Carries a small helicopter's tail rotor behind its frame. Distances run forward from the boom's rear end.

- Rear: fits 50 mm deep into a 40.1 mm socket, which is slit underneath and clamped on it by an M4 screw. Two M4 bolts cross it level, at 18 and 40 mm, through 4.5 mm holes in the socket. The tail rotor's shaft is 44 mm behind the end.
- Front: two clamps, 40 mm bore and 20 mm long, centred at 951 and 1,066 mm. The boom must slide in them to tension the belt.
- Bands for stays, antenna and guard grip it at 206, 459, 791 and 851 mm.
- Inside runs a toothed belt with a quarter twist. Its corners reach 16.6 mm from the axis at the rear, and it must not rub.
- The tail rotor pushes sideways with up to 46 N.
- Dust, rain, sun.
- 200 a year.

Clamps and socket ask for a round 40 mm outside, and the belt needs a clear middle. A stock 6061 tube gives both, so the part is a saw cut and two drilled holes.

I take a 1.5 mm wall. The 37 mm bore leaves 1.9 mm round the belt's corners. The tube is 1,081 mm long, which brings it 5 mm past the front clamp, and weighs 181 mm² × 1,081 mm × 2.7 g/cm³ = 0.53 kg.

Bending is worst at the rear clamp's edge, 985 mm from the rotor's shaft. Without counting on the stays, 46 N × 985 mm = 45 N m on 1,683 mm³, or 27 MPa. The end would move about 6 mm.

The two cross holes are 4.2 mm, close on the M4 bolts. With the socket's 4.5 mm holes that still leaves 0.35 mm each way at 20 mm from the axis, or 1° of rocking, so it is the socket's clamp that holds the tail still. The bolts keep it from turning further or coming off. The bolts lie level and the belt's runs are above and below them there, so they pass between the two.

The model, in FreeCAD:

```python
"""Boom. x runs forward from the rotor mast, so the boom's rear end lies at x = -1356; CASE_X and CASE_SCREWS count from the tail rotor's shaft."""

import FreeCAD as App
import Part
from FreeCAD import Vector

BOOM_D = 40
BOOM_WALL = 1.5
BOOM_FRONT = -275
TAIL_X = -1400
CASE_X = (-37, 26, 44, 94)
CASE_SCREWS = (62, 84)

BOOM_REAR = TAIL_X + CASE_X[2]

rear = Vector(BOOM_REAR, 0, 0)
length = BOOM_FRONT - BOOM_REAR
boom = Part.makeCylinder(BOOM_D / 2, length, rear, Vector(1, 0, 0))
boom = boom.cut(Part.makeCylinder(BOOM_D / 2 - BOOM_WALL, length, rear, Vector(1, 0, 0)))
for x in CASE_SCREWS:
    boom = boom.cut(Part.makeCylinder(4.2 / 2, 2 * BOOM_D, Vector(TAIL_X + x, -BOOM_D, 0), Vector(0, 1, 0)))

result = boom
Part.show(result)
```
